Two of these, face to face, join the foot of a quadcopter's landing leg to its skid, and 4,000 are needed a year. With the crossing of the two axes as datum, the skid is a 16 mm tube with a 4.1 mm hole at the crossing, and the leg is a 20 mm tube at right angles to it that starts 9.5 mm up and has a 4.1 mm hole 27 mm up; both holes face the halves. Two 2.9 x 13 mm tapping screws draw the halves together. The floor lies 10 mm below the skid's axis, the leg leans 26° from vertical, and a touchdown sends 153 N along the leg and 75 N across it.

One shape serves both sides, so a single mould makes every half. PA6 takes knocks without cracking, and the part opens straight out of the mould from its split face.

The beds are 0.08 mm smaller than the tubes, and the halves stand 0.6 mm apart, so the screws squeeze the tubes before the faces meet. A tapered peg in each bed enters the tube's hole by 1.5 mm and stops it from sliding or turning. The leg's end rests on a stop, which takes the landing push.

The half is 44 mm long on the skid and reaches 34 mm up the leg. Round the skid its radius is 9.8 mm, just inside the 10 mm to the floor. Each half has one clearance hole and one pilot hole, so two screws enter from opposite sides. The wings are cored from the split face to keep the walls even.

The model, in OpenSCAD:

```openscad
// Tee half. x runs along the skid, y up the leg, z out of the split. Two like halves make a clamp.

$fn = 96;
eps = 0.01;

M3_FIT = 3.2;
DRAFT = 1;
TUBE_GRIP = 0.08;  // the beds that clamp a tube are this much smaller than it
PEG_D = 3.8;
PEG_H = 1.5;
SLOPE = tan(DRAFT);
PILOT_D = 2.3;
SKID_D = 16;
LEG_D = 20;
LEG_START = 9.5;
TEE_L = 44;
TEE_TOP_W = 28;
TEE_H = 34;
TEE_SHOULDER = 10;
TEE_R = 9.8;
TEE_WING_T = 8;
TEE_PAD_W = 24;
TEE_PAD_T = 12.2;
TEE_GAP = 0.6;
TEE_SCREW = [15.8, 13];
TEE_SEAT_Z = 5;
TEE_BLEND_R = 6;
TEE_CORNER_R = 3;
TEE_PEG_Y = 27;
TEE_POCKET = [[11.2, 17.2], [18, 17.2], [13.4, 30.5], [11.2, 30.5]];
TEE_CORE = [[0, 5.5], [20, 4.6]];
TEE_CORE_PINS = [for (x = [-19, -12, 12, 19]) [x, 10.2]];

// A round boss or core pin: d across at z0, and narrower by its draft at z1.
module taper(d, z0, z1) {
    rotate_extrude()
        polygon([[0, z0], [d / 2, z0], [d / 2 - SLOPE * abs(z1 - z0), z1], [0, z1]]);
}

// Stands in from the bed of a tube whose axis crosses z.
module peg(tube_d) {
    taper(PEG_D, tube_d / 2 + 0.3, tube_d / 2 - PEG_H);
}

// A convex outline raised from z = 0, narrower by its draft at the top.
module drafted(h) {
    hull() {
        linear_extrude(eps) children();
        translate([0, 0, h - eps])
            linear_extrude(eps) offset(delta = -SLOPE * h) children();
    }
}

// A (y, z) profile extended along x, to both sides.
module along_x(length) {
    rotate([90, 0, 90])
        linear_extrude(length, center = true) children();
}

module outline() {
    foot = [
        [-TEE_L / 2, TEE_SHOULDER], [-TEE_L / 2, -TEE_R - 2],
        [TEE_L / 2, -TEE_R - 2], [TEE_L / 2, TEE_SHOULDER]
    ];
    hull() {
        polygon(foot);
        offset(r = TEE_CORNER_R) offset(delta = -TEE_CORNER_R)
            polygon(concat(foot, [[TEE_TOP_W / 2, TEE_H], [-TEE_TOP_W / 2, TEE_H]]));
    }
}

// the pad over the leg runs out into the wings
module pad() {
    offset(r = -TEE_BLEND_R) offset(delta = TEE_BLEND_R)
        offset(r = TEE_BLEND_R) offset(delta = -TEE_BLEND_R)
            polygon([
                [-TEE_L, -TEE_L], [TEE_L, -TEE_L],
                [TEE_L, TEE_WING_T], [TEE_PAD_W / 2 + 1, TEE_WING_T],
                [TEE_PAD_W / 2 - 5, TEE_PAD_T], [-TEE_PAD_W / 2 + 5, TEE_PAD_T],
                [-TEE_PAD_W / 2 - 1, TEE_WING_T], [-TEE_L, TEE_WING_T]
            ]);
}

module body() {
    intersection() {
        drafted(TEE_PAD_T + 1) outline();
        union() {
            along_x(2 * TEE_L) circle(TEE_R);
            translate([0, TEE_H + 1, 0])
                rotate([90, 0, 0]) linear_extrude(TEE_H + 1) pad();
        }
        // between the split and the slope over the skid
        along_x(2 * TEE_L)
            polygon([
                [-TEE_R - 3, TEE_GAP / 2], [TEE_H + 1, TEE_GAP / 2],
                [TEE_H + 1, TEE_R + 0.1 + 0.35 * (TEE_H + 1)],
                [-TEE_R - 3, TEE_R + 0.1 - 0.35 * (TEE_R + 3)]
            ]);
    }
}

// the leg's bed and stop
module leg_bed() {
    intersection() {
        rotate([90, 0, 0])
            cylinder(h = 4 * TEE_H, d = LEG_D - TUBE_GRIP, center = true);
        along_x(2 * LEG_D)
            polygon([
                [LEG_START - SLOPE * LEG_D / 2, 0], [2 * TEE_H, 0],
                [2 * TEE_H, LEG_D], [LEG_START + SLOPE * LEG_D / 2, LEG_D]
            ]);
    }
}

module screw_hole(d) {
    translate([0, 0, -TEE_PAD_T]) cylinder(h = TEE_PAD_T + eps, d = d);
    cylinder(h = TEE_PAD_T, r = 3);
}

// cored behind the leg's stop
module core() {
    intersection() {
        drafted(TEE_PAD_T)
            translate(TEE_CORE[0]) square(TEE_CORE[1], center = true);
        rotate([90, 0, 0])
            cylinder(h = 2 * TEE_H, r = LEG_D / 2 - 0.5, center = true);
    }
    for (p = TEE_CORE_PINS)
        translate(p) taper(2.4, 0, TEE_SEAT_Z - 0.5);
}

module tee() {
    difference() {
        body();
        along_x(2 * TEE_L) circle(d = SKID_D - TUBE_GRIP);
        leg_bed();
        // cored wings
        for (side = [0, 1])
            mirror([side, 0, 0])
                drafted(TEE_WING_T - 2)
                    offset(r = 0.8) offset(delta = -0.8) polygon(TEE_POCKET);
        // notch under the skid
        translate([0, -TEE_R - 3, 0]) taper(13, TEE_PAD_T, 0);
        // one screw passes here and bites into the other half
        translate([TEE_SCREW[0], TEE_SCREW[1], TEE_SEAT_Z]) screw_hole(M3_FIT);
        translate([-TEE_SCREW[0], TEE_SCREW[1], TEE_SEAT_Z + 1]) screw_hole(PILOT_D);
        core();
    }
    peg(SKID_D);
    translate([0, TEE_PEG_Y, 0]) peg(LEG_D);
}

tee();
```
